Cables pass through the middle of a robot joint, inside a motor shaft that spins at 3,430 rpm. They need a tube that turns with the joint's slow output and keeps them off the shaft. Depths count from the output face.

- The tube is held in front by a lid: bore 34.86, from depth 1, where there is a stop, to 5.
- From 8.5 to 12.5 a lip seal for a 35 shaft, fixed in the spinning shaft, runs on the tube and holds back grease.
- The shaft's bore is 37 and ends at 102.5.
- A fixed cap guides the tail: bore 36, from 104 to 106. The cables must not touch the cap.
- A plastic liner with a 0.5 wall goes inside. At least 28 must stay free for cables and their plugs.
- The tube is pushed in from the front, through the seal.

Build quantity is 400 a year.

The seal decides the surface. Its lip runs at π × 0.0349 × 3,430 / 60 = 6.3 m/s on the tube, so the track must be hard, round and smooth. I take C45 precision tube, grind it undersize, hard chrome it and then grind the chrome to 34.9 mm, since the layer would otherwise add to the press in the lid.

The bore is 32 mm, which leaves 31 inside the liner and a steel wall of 1.45. A thicker wall would only take room from the cables.

The tube is 106 mm long. It starts at the lid's stop and ends at 107, 1 mm past the cap, so the cables bend round the lined tube and not round the cap's edge. In the lid it has 0.04 mm of press on the diameter. At the tail the cap leaves 0.55 mm all round and the shaft 1.05, so the cap catches the tube before it can touch the shaft.

A long chamfer, 2 × 0.7 mm, at the tail opens the seal's lip on the way in. A small one in front leads the tube into the lid.

CAD program (CadQuery, mm):

```python
"""Medium duct. It lies along z with its front up; the output face, from which depths count, is at z = 42."""

import cadquery as cq

CAP_HEIGHT = 10
DUCT_WALL = 1.5
DUCT_GROUND = 0.05
LID_SHOULDER = 1

# axes 3 and 4, on a size 32 strain wave gear
length = 42
wall = 7
bore_r = 18.5
stack, winding = 16, 5.5
brake = 18

stack_top = -wall - 1 - winding
frame_end = stack_top - stack - winding - 1
core = frame_end - brake  # the back of the brake
rear = core - CAP_HEIGHT
duct_r = bore_r - 1

inner, outer, top = duct_r - DUCT_WALL, duct_r - DUCT_GROUND, length - LID_SHOULDER
duct = (
    cq.Workplane("XZ")
    .polyline([
        (inner, rear - 0.5),
        (inner + 0.4, rear - 1),
        (outer - 0.7, rear - 1),
        (outer, rear + 1),
        (outer, top - 0.3),
        (outer - 0.3, top),
        (inner, top),
    ])
    .close()
    .revolve(360, (0, 0), (0, 1))
)

result = duct
```
